The wafer elevator must know when it nears either end of its 130 mm stroke. Two slotted photo sensors ride on it past a fixed strip, which you are to design. Quantity: 200 a year.

Heights are from the base plate, sideways sizes from the middle of the post that carries the strip.

- Post: 10 mm wide, 187 mm high, with M3 threads in its face at 37 and 147 mm.
- Sensors: with the elevator at the top, their beams lie at 148 and 156.7 mm. Both sink by 130 mm.
- Sensor slots: 5 mm wide, centred 0.5 mm in front of the post's face. They begin 7 mm from the post's middle, and their floor is at 15 mm.

The lower sensor reports the lower end, the upper one the upper end, each 1 mm before the elevator meets its rubber stop. Speed is 20 mm/s. If the strip is missing, the controller must not take the way as free.

Missing strip, no free way: that decides the logic. The strip darkens both beams throughout the stroke, and a beam that turns clear means a limit. Without the strip both are clear, and the controller sees both limits at once.

So the strip is one long vane. At the bottom the lower beam stands at 148 - 130 = 18 mm, and the vane begins at 19 mm. At the top the upper beam stands at 156.7 mm, and the vane ends at 155.7 mm. Each beam clears 1 mm before the stop.

The vane reaches 13.5 mm from the post's middle, which leaves 1.5 mm to the slots' floor. At 1 mm thick it runs with 2 mm on either side.

Its back is as wide as the post, 10 mm, and takes two M3 screws. Their 3.4 mm holes allow 0.2 mm of shift, small against the 1 mm of warning.

I have it laser-cut from 304 sheet and passivated. It is flat, needs no tool, and does not rust.

The model, in FreeCAD:

```python
"""Limit strip."""

import FreeCAD as App
import Part
from FreeCAD import Vector

CLEAR = {2: 2.4, 2.5: 2.9, 3: 3.4, 4: 4.5, 5: 5.5}  # clearance holes
STROKE = 130
OVERRUN = 1
SENSORS_Z = (181, 189.7)
POST = 10
STRIP_Z = (50, 195)
STRIP_SCREWS_Z = (70, 180)
STRIP_T = 1
STRIP_EDGE = 13.5


def block(x0, x1, y0, y1, z0, z1):
    return Part.makeBox(x1 - x0, y1 - y0, z1 - z0, Vector(x0, y0, z0))


def sensor_strip(z0, z1):
    """x runs from the post's middle toward the sensors, y up the post; the base plate's face, the brief's zero, lies at y = 33."""
    body = block(-POST / 2, POST / 2, *STRIP_Z, 0, STRIP_T)
    body = body.fuse(block(POST / 2, STRIP_EDGE, z0, z1, 0, STRIP_T))
    holes = [Part.makeCylinder(CLEAR[3] / 2, STRIP_T, Vector(0, z, 0)) for z in STRIP_SCREWS_Z]
    return body.cut(holes).removeSplitter()


# its vane leaves a sensor at each end of the stroke
strip = sensor_strip(SENSORS_Z[0] - STROKE + OVERRUN, SENSORS_Z[1] - OVERRUN)

result = strip
Part.show(result)
```
